Please design the soft cover for a small inspection robot's nose. It keeps dust off a circuit board and holds four small items at its wall. Datum: the nose's rear face, on the axis.

- It closes on a seam through 6.5 mm above the datum, falling 40 degrees forward. The lower nose's half width there is 9.9 mm at 2 mm ahead, 10.7 at 7, 9.7 at 11 and 7.2 at 14. Behind, it butts on a 22 mm ring, 2 mm ahead.
- Camera: front face 14 mm ahead, 0.9 mm below the axis; lens 4 mm across and 4 long.
- Lamp: 2 mm across, 4.2 mm right and 2.6 below.
- On the slope: a 2.6 mm power socket, 13.6 mm down it and 4.8 left; a 2 mm gas membrane, 9 down, central.
- Two 0.2 mm sensor leads enter at the rear rim, 48 degrees right of the top.

The camera gets wiped by hand; it and the lamp bear from behind on a bracket that is bonded to the board. Yearly need: 50.

A soft cover that must hold lens, lamp, socket and membrane without fasteners can simply grip them. In silicone, each hole is made 0.2 mm small on each side: 3.6 mm for the lens, 1.6 for lamp and membrane, 2.2 for the socket. The grip only keeps lens and lamp in place and shuts out dust; the push of a wiping finger goes into the bracket behind them.

The wall is 1.2 mm. Ahead of the camera's face the nose stays solid, so the lens is held over about 2 mm at its top and more below, and its tip stands clear of the silicone. Outside, the shape runs from the 22 mm ring down to the tip, flush with the lower nose along the seam.

A 1.4 mm slot in the rear rim lets the sensor leads in. They can be soldered first and the cap bonded on last. Two 0.2 mm leads leave most of the slot open to dust, so once the cap is on, it is filled from outside with neutral-curing silicone adhesive, a paste that doesn't run down onto the board; the kind that gives off acetic acid would corrode leads and board. The bracket behind lens and lamp belongs to the board and is no part of this model.

The hollow opens rearward and along the slope, so the cap is moulded with its parting on the rim and drawn along the axis. The two holes on top lie across that draw and are cored out afterwards.

CAD program (FreeCAD, mm):

```python
"""Nose cap."""

import math
import FreeCAD as App
import Part
from FreeCAD import Vector

GRIP = 0.2  # by which silicone is drawn into what it grips, a side: twice what a mould strays
BODY_D = 22
SKIN_TURN = 48
NOSE_ROWS = [
    (-17.7, 5.2, -5.6, -2.2, -3.9, 2.4, 2.2, 0),
    (-16.5, 6.8, -6.4, 0.2, -3.1, 2.4, 2.2, 0),
    (-14, 8.5, -7.3, 4.2, -1.9, 2.4, 2.2, 0),
    (-11, 9.8, -8.4, 7.5, -1, 2.4, 2.1, 0),
    (-7, 10.7, -9.8, 9.8, -0.3, 2.2, 2, 0),
    (-2, 11, -11, 11, 0, 2, 2, 0),
]
RING_L = -NOSE_ROWS[-1][0]
NOSE_WALL = 1.2
SLOPE, SLOPE_Z = 40, 6.5  # the seam between front plug and nose cap, which lets the board in, and its height at the nose's rear face
SLOPE_PLANE = App.Placement(Vector(0, 0, SLOPE_Z), App.Rotation(Vector(0, 1, 0), -SLOPE))
CAMERA_X, CAMERA_Z = -14, -0.9  # front of its body
LENS_D = 4
LAMP_Y = 4.2
LAMP_Z = -2.6
LAMP_D = 2
SUPPLY_HOLE, VENT_HOLE = (-13.6, -4.8), (-9, 0)  # on the slope
NOSE_JACK_D = 2.6
WIRE_HOLE_D = 1.4
VENT_D = 2


def rod(a, b, d):
    """A round bar, or the tool for a hole, from a to b."""
    a, b = Vector(a), Vector(b)
    return Part.makeCylinder(d / 2, (b - a).Length, a, b - a)


def along_x(x0, x1, place, d):
    return rod((x0, *place), (x1, *place), d)


def spline(points, start, end):
    """A cubic spline through the points, one unit of parameter apart, with these end derivatives."""
    last = len(points) - 1
    poles = [points[0], points[0] + start * (1 / 3)] + [None] * (last - 1) + [points[-1] - end * (1 / 3), points[-1]]
    # each inner point is a weighted mean of three poles: eliminate forwards, then solve backwards
    steps = [(poles[1], 0)]
    for k in range(1, last):
        before = 1 / 4 if k == 1 else 1 / 6
        after = 1 / 4 if k == last - 1 else 1 / 6
        d, e = steps[-1]
        pivot = 1 - before - after - before * e
        steps.append(((points[k] - d * before) * (1 / pivot), after / pivot))
    for k in range(last - 1, 0, -1):
        d, e = steps[k]
        poles[k + 1] = d - poles[k + 2] * e
    curve = Part.BSplineCurve()
    curve.buildFromPolesMultsKnots(poles, [4] + [1] * (last - 1) + [4], [float(k) for k in range(last + 1)], False, 3)
    return curve.toShape()


def section(row):
    """The outline of one row."""
    x, half, z0, z1, mid, below, above, lean = row

    def flank(side):
        points = []
        for k in range(13):
            c, s = math.sin(k * math.pi / 12), -math.cos(k * math.pi / 12)
            n, high = (above, z1 - mid) if s > 0 else (below, mid - z0)
            r = (abs(c) ** n + abs(s) ** n) ** (-1 / n)
            z = mid + high * s * r
            points.append(Vector(x + lean * z, side * half * c * r, z))
        step = half * math.pi / 12
        return spline(points, Vector(0, side * step, 0), Vector(0, -side * step, 0))

    return Part.Wire([flank(1), flank(-1)])


def spread(rows, count):
    """The rows at even steps, on curves that never overshoot them."""
    steps = [math.hypot(b[0] - a[0], max(abs(v - u) for u, v in zip(a[1:4], b[1:4]))) for a, b in zip(rows, rows[1:])]
    rates = [[(v - u) / h for u, v in zip(a, b)] for a, b, h in zip(rows, rows[1:], steps)]
    slopes = [rates[0], *([2 * p * q / (p + q) if p * q > 0 else 0 for p, q in zip(a, b)] for a, b in zip(rates, rates[1:])), rates[-1]]
    out = []
    for i in range(count):
        s, k = i * sum(steps) / (count - 1), 0
        while k < len(steps) - 1 and s > steps[k]:
            s, k = s - steps[k], k + 1
        t, h = s / steps[k], steps[k]
        out.append([(1 + 2 * t) * (1 - t) ** 2 * a + t * (1 - t) ** 2 * h * p + t * t * (3 - 2 * t) * b + t * t * (t - 1) * h * q for a, b, p, q in zip(rows[k], rows[k + 1], slopes[k], slopes[k + 1])])
    return out


def flowing(rows, count):
    """A smooth solid through the rows."""
    return Part.makeLoft([section(row) for row in spread(rows, count)], True, False, False, 8)


def inset(rows, wall):
    """The rows of the room behind a wall."""
    out = []
    for k, row in enumerate(rows):
        a, b = rows[max(k - 1, 0)], rows[min(k + 1, len(rows) - 1)]
        thick = [wall * min(math.hypot(1, (b[i] - a[i]) / (b[0] - a[0])), 1.7) for i in (1, 2, 3)]
        out.append((row[0], row[1] - thick[0], row[2] + thick[1], row[3] - thick[2], *row[4:]))
    return out


def nose_body():
    return flowing(NOSE_ROWS, 12)


def cap_room():
    rows = inset(NOSE_ROWS, NOSE_WALL)[2:]
    return flowing([(CAMERA_X, *rows[0][1:]), *rows[1:-1], (-RING_L + 0.5, *rows[-1][1:])], 8)


def cap_front_holes():
    return [along_x(CAMERA_X - 6, CAMERA_X + 0.5, (0, CAMERA_Z), LENS_D - 2 * GRIP), along_x(CAMERA_X - 6, CAMERA_X + 0.5, (LAMP_Y, LAMP_Z), LAMP_D - 2 * GRIP)]


def cap_top_holes():
    """Start, end and diameter of the holes for the cell's socket and the gas vent."""
    holes = [(SUPPLY_HOLE, NOSE_JACK_D - 2 * GRIP), (VENT_HOLE, VENT_D - 2 * GRIP)]
    return [(SLOPE_PLANE.multVec(Vector(*at, 9)), SLOPE_PLANE.multVec(Vector(*at, 2)), d) for at, d in holes]


def skin_notch():
    """Lets the skin's leads in under the cap's rim, so that they are soldered before it goes on. Then it is filled with neutral-curing silicone adhesive."""
    r, z = WIRE_HOLE_D / 2, BODY_D / 2 - 3
    x0, x1 = -RING_L - r, -RING_L + r
    slot = Part.Wire([
        Part.LineSegment(Vector(x0, -r, z), Vector(x1, -r, z)).toShape(),
        Part.Arc(Vector(x1, -r, z), Vector(x1 + r, 0, z), Vector(x1, r, z)).toShape(),
        Part.LineSegment(Vector(x1, r, z), Vector(x0, r, z)).toShape(),
        Part.Arc(Vector(x0, r, z), Vector(x0 - r, 0, z), Vector(x0, -r, z)).toShape(),
    ])
    notch = Part.Face(slot).extrude(Vector(0, 0, 4))
    return notch.rotated(Vector(0, 0, 0), Vector(1, 0, 0), -SKIN_TURN)


above_slope = Part.makeBox(80, 60, 40, Vector(-50, -30, 0)).transformed(SLOPE_PLANE.toMatrix())
cap = nose_body().common(above_slope)
cap = cap.cut(cap_room())
cap = cap.cut([*cap_front_holes(), skin_notch(), *(rod(*hole) for hole in cap_top_holes())])

result = cap
Part.show(result)
```
